- The body of a sweeping roller, 1,400 rpm, 0.04 N·m rated and 0.2 N·m at a jam. It carries stapled bristle tufts, 2.5 mm across at the root.
- The tips run at a radius of 21 mm; bristles need at least 10 mm free.
- End plugs are welded in. Their spigots are 7 mm across and 7 mm long, and their flanges stand 130.6 mm apart.
- Datum: the roller's middle. Fixed wires, 1.2 mm thick, cross it at −25.8 and +22.7 mm and must pass between tufts.
- Three soft strips, 120° apart, are moulded onto the outside. Each sweeps 80° from the middle to either end in a vee and covers 86° of the surface.
- Wet dust and hair.
- 60,000 a year.

Bristles at a radius of 21 mm with 10 mm free allow a core of up to 22 mm. I take 20 mm, and the spigots set the bore at 7 mm. That leaves a wall of 6.5 mm, thick enough for blind holes: 4.5 mm deep plus the drill's point, with 1.2 mm of floor left for the staple to bear on.

The section is constant, so the core is extruded ABS tube sawn to 130.6 mm. The tufting machine drills the holes. A moulding would need pins pointing in every direction.

The strips leave three vee-shaped lanes, and the tufts follow them in three rows of 26. Their pitch is a tenth of the distance between the wires, 48.5/10 = 4.85 mm, shifted by half a pitch. Both wires then run midway between neighbouring tufts in every row. ABS also welds to plugs of the same plastic.

The model, in CadQuery:

```python
"""Roller core."""

import math
import cadquery as cq

ROLLER_HALF = 65.3
CORE_D = 20
CORE_BORE = 7
TUFT_DEPTH = 4.5
ROWS, ROW_ANGLE, ROW_TWIST, ROW_TUFTS, TUFT_D = 3, 222, 80, 26, 2.5
WIRES_X = (-25.8, 22.7)


def tuft_places():
    pitch = (WIRES_X[1] - WIRES_X[0]) / 10
    places = []
    for row in range(ROWS):
        for k in range(ROW_TUFTS):
            z = WIRES_X[0] + (k - 7.5) * pitch
            angle = ROW_ANGLE + 360 * row / ROWS + ROW_TWIST * abs(z) / ROLLER_HALF
            places.append(cq.Location((0, 0, z), (0, 0, 1), angle))
    return places


def roller_blank():
    """A thick tube, so that each tuft hole has a floor."""
    return (
        cq.Workplane("XY", origin=(0, 0, -ROLLER_HALF))
        .circle(CORE_D / 2)
        .circle(CORE_BORE / 2)
        .extrude(2 * ROLLER_HALF)
    )


r, point = TUFT_D / 2, TUFT_D / 2 / math.tan(math.radians(59))
hole = (
    cq.Workplane("XY")
    .polyline([
        (CORE_D / 2 - TUFT_DEPTH - point, 0),
        (CORE_D / 2 - TUFT_DEPTH, r),
        (CORE_D, r),
        (CORE_D, 0),
    ])
    .close()
    .revolve(360, (0, 0, 0), (1, 0, 0))
    .val()
)
tufts = cq.Compound.makeCompound([hole.moved(place) for place in tuft_places()])

result = roller_blank().cut(tufts)
```
